- Carries the right end of a driven brush under a pool cleaner.
- Datum: brush axis; y forward, z up. Depth counts inward from the chassis guard's inner face at the axis.
- The guard leans 0.6°, its face moving outward toward the bottom. Holes for 5 mm screws, driven from outside, lie at (7.6, 23.0) and (-24.4, 2.0).
- The guard has an open slot, 16.4 mm wide, through which the brush's shaft enters from below and ahead. Brush, bushings and holders go in as one unit.
- Bushing: 18.4 mm across over a length of 10 mm, with a 24 mm flange that starts 11.7 mm in.
- The housing leaves 43 mm of radius round the axis; the ground is 39 mm below it. Beside the guard, two upright ribs about 2 mm thick come closer: at y -12.4 one reaches down to z 28.7, and at y -29.4 the other to z 18.9.
- A jammed brush loads the bushing with up to 170 N across the axis.
- Sand, pool water.
- 40,000 a year.

The load is 170 N on a bearing that stands off its mounting face, so stiffness matters. Glass-filled polypropylene gives that and takes up little water. A two-part injection mould forms the shape.

- A plate 2.5 to 3 mm thick lies on the guard and follows its 0.6° lean, which keeps the bore square to the brush.
- A 2.2 mm wall round its edge stiffens the plate.
- The bearing boss is 23.2 mm across with an 18.6 mm bore, so the bushing has about 0.2 mm of play to align itself. Over the bushing's 10 mm the pressure is 170/(18.6 x 10) = 0.9 MPa.
- Two bosses take thread-forming screws from outside. They lie 38 mm apart, on two sides of the axis, and resist twist.
- The outline stays within 35 mm of the axis, inside the housing. Its upper rear edge slopes down under the housing's two ribs, and clears the nearer one by 3.8 mm.

The part in CadQuery (millimetres):

```python
"""Right holder, in the cleaner's own coordinates: x counts outward from its middle, y forward, z up.
The brush's axis lies at y 172.4, z 38.1; the guard's inner face is there at x 164.3."""

import math
import cadquery as cq

DRAFT = 0.6  # degrees, the least on every face along a pull
PILOT = 0.8  # of a thread-forming screw's diameter
BOSS = {3: 6.4, 4: 7.6, 5: 9}
FRONT = (150, 70)
MODULE = 2
RING_TEETH, BRUSH_TEETH = 54, 15
BRUSH_WAY = -55  # from the front axle
BRUSH_REACH = MODULE * (RING_TEETH - BRUSH_TEETH) / 2
BRUSH = (FRONT[0] + BRUSH_REACH * math.cos(math.radians(BRUSH_WAY)), FRONT[1] + BRUSH_REACH * math.sin(math.radians(BRUSH_WAY)))
BRUSH_BUSH = 18.6
HOLDER_IN = 152.6
HOLDER_SCREWS = [(180, 61), (148, 40)]
TUB_FRONT_X = 167


def lean(height, angle=DRAFT):
    return height * math.tan(math.radians(angle))


def outline(points, x, centre):
    """A closed wire at x through rounded corners (y, z, radius), counted from centre."""
    corners = [cq.Vector(y, z) for y, z, _ in points]
    wire = cq.Workplane("YZ", origin=(x, *centre))
    for k, corner in enumerate(corners):
        radius = points[k][2]
        come = (corner - corners[k - 1]).normalized()
        go = (corners[(k + 1) % len(corners)] - corner).normalized()
        turn = come.getAngle(go)
        reach = radius * math.tan(turn / 2)
        start, end = corner - come * reach, corner + go * reach
        middle = corner + (go - come).normalized() * (radius * (1 / math.cos(turn / 2) - 1))
        wire = wire.lineTo(start.x, start.y) if k else wire.moveTo(start.x, start.y)
        wire = wire.threePointArc((middle.x, middle.y), (end.x, end.y))
    return wire.close()


def spun(centre, profile):
    """A half section (x, radius), revolved about a line along x through centre."""
    return cq.Workplane("XY", origin=(0, *centre)).polyline(profile).close().revolve(360, (0, 0), (1, 0))


def peg(centre, start, end, d, draft=DRAFT):
    """A round of d at start, which narrows toward end."""
    return spun(centre, [(start, 0), (start, d / 2), (end, d / 2 - lean(abs(end - start), draft)), (end, 0)])


def boss(centre, tip, root, screw):
    return peg(centre, tip, root, BOSS[screw], -DRAFT)


def pilot(centre, mouth, bottom, screw, share=PILOT):
    """The cored hole for a thread-forming screw, with its lead-in."""
    r, depth = share * screw / 2, mouth - bottom
    return spun(centre, [(mouth + 0.2, 0), (mouth + 0.2, r + 0.7), (mouth - 0.5, r), (bottom, r - lean(depth - 0.5)), (bottom, 0)])


def guard_x(z):
    """The inner face of the front wheel's guard."""
    return TUB_FRONT_X - 3.3 + lean(abs(z - 100))


def outside_guard(far):
    return (
        cq.Workplane("XZ", origin=(0, 80, 0))
        .polyline([(guard_x(-40), -40), (guard_x(100), 100), (guard_x(140), 140), (far, 140), (far, -40)])
        .close()
        .extrude(-180)
    )


def make_right_holder():
    """Carries the active brush; screwed to the inside of the wheel's guard."""
    shape = [(22, -8, 8), (12.5, 12, 10), (14, 31, 8), (-2, 31, 8), (-32, 8, 8), (-29, -6, 6), (-8, -19, 12), (14, -19, 10)]
    face = guard_x(BRUSH[1] - 20)
    holder = outline(shape, face, BRUSH).extrude(HOLDER_IN + 2 - face, taper=DRAFT)
    holder = holder.cut(outline(shape, HOLDER_IN, BRUSH).offset2D(-2.2).extrude(face - 3 - HOLDER_IN, taper=DRAFT))

    holder = holder.union(peg(BRUSH, HOLDER_IN, face - 1, BRUSH_BUSH + 4.6, -DRAFT))
    for at in HOLDER_SCREWS:
        holder = holder.union(boss(at, HOLDER_IN + 0.2, face - 1, 5))

    holder = holder.cut(outside_guard(180)).cut(peg(BRUSH, HOLDER_IN - 0.1, face + 1, BRUSH_BUSH))
    for at in HOLDER_SCREWS:
        holder = holder.cut(pilot(at, face, HOLDER_IN + 1.5, 5))
    return holder


result = make_right_holder()
```
